- Holds the left side of a pilot's camera in a quadcopter's nose and lets it tilt.
- Datum: axis of the left nose standoff at mid-height; x toward the aircraft's middle, y forward.
- Standoff: 30 long between two plates, collars 5.7 across at both ends. The cheek slides over it before the upper plate goes on.
- Camera: 19 x 19 case. Its left face is at x = 8.5 and its tilt axis at y = -13.5, z = 0, with an M2 thread 4 deep there. An M2 x 6 screw with a 0.5 spring washer clamps it.
- Tilt: set by hand, held by friction, with stops at level and 30° up.
- The camera weighs 9 g; expect knocks and vibration.
- 300 a year, dry, -20 to 40 °C.

A sleeve, a wall and two stops in one piece, 300 times a year, suit printing in PA12 powder, with no mould to pay for.

The sleeve is 8.6 outside with a 6.2 bore, 0.5 loose on the collars. It is 30 tall, so the two plates hold it without a screw of its own. It can turn on the standoff only until the camera's screw ties it down.

From the sleeve the wall runs back to a pad against the camera's side. The pad is 3 thick at the screw, so with the washer an M2 x 6 reaches 2.5 into the 4 deep thread and can't bottom. The screw's hole is 2.5.

Two round pips, 4 across, stand 2.5 out over the camera. One meets its top when level, and the other meets its underside at 30°. Each touches the case 4.4 behind the screw, measured along the case.

CAD program (CadQuery, mm):

```python
"""Left cheek."""

import math

import cadquery as cq

PRINTED_PLAY = 0.5
PRINTED_M2_HOLE = 2 + PRINTED_PLAY
TUBE = 23
TUBE_Z = 35
TUBE_TOP = TUBE_Z + TUBE
TOP_T = 3
LOWER_T = 4
LOWER_Z, DECK_Z = TUBE_Z - LOWER_T, TUBE_TOP + TOP_T
NOSE_POST_X = 18
NOSE_POST_Y = 137.5
POST_COLLAR_D = 5.7
LONG_POST_L = DECK_Z - LOWER_Z
CAMERA_Y = 124
CAMERA_W = 19
SLEEVE_D, CHEEK_PAD_T, CHEEK_PAD_BACK = 8.6, 3, 6.5
CAMERA_MOST_TILT, STOP_D, STOP_L, STOP_BACK = 30, 4, 2.5, 4.4


def rounded(corners):
    """A polygon of (x, y, corner radius)."""
    points = [c[:2] for c in corners]
    sketch = cq.Sketch().polygon([*points, points[0]])
    for x, y, radius in corners:
        if radius:
            sketch.vertices(cq.selectors.NearestToPointSelector((x, y, 0))).fillet(radius).reset()
    return sketch


def make_right_cheek():
    """About its standoff's middle."""
    face, pivot = CAMERA_W / 2 - NOSE_POST_X, CAMERA_Y - NOSE_POST_Y
    back, r, reach = pivot - CHEEK_PAD_BACK, SLEEVE_D / 2, (CAMERA_W + STOP_D) / 2
    wall = rounded([(face, back, 0), (face + CHEEK_PAD_T, back, 1), (face + CHEEK_PAD_T, pivot + 4, 1), (0, 1 - r, 0), (0, 0, 0), (0.6 - r, 2, 0), (face, pivot + 7, 2)])
    sleeve = cq.Workplane("XY").circle(r).extrude(LONG_POST_L / 2, both=True)
    bore = cq.Workplane("XY").circle((POST_COLLAR_D + PRINTED_PLAY) / 2).extrude(LONG_POST_L, both=True)
    cheek = cq.Workplane("XY").placeSketch(wall).extrude(LONG_POST_L / 2, both=True).union(sleeve).cut(bore)

    # two pips end the tilt
    tilt = math.radians(CAMERA_MOST_TILT)
    low_pip = (
        pivot - STOP_BACK * math.cos(tilt) + reach * math.sin(tilt),
        -STOP_BACK * math.sin(tilt) - reach * math.cos(tilt),
    )
    pips = (
        cq.Workplane("YZ", origin=(face, 0, 0))
        .pushPoints([(pivot - STOP_BACK, reach), low_pip])
        .circle(STOP_D / 2)
        .extrude(-STOP_L)
    )
    screw = (
        cq.Workplane("YZ", origin=(face, pivot, 0))
        .circle(PRINTED_M2_HOLE / 2)
        .extrude(3 * CHEEK_PAD_T / 2, both=True)
    )
    return cheek.union(pips).cut(screw)


right = make_right_cheek()
result = right.mirror("YZ")
```
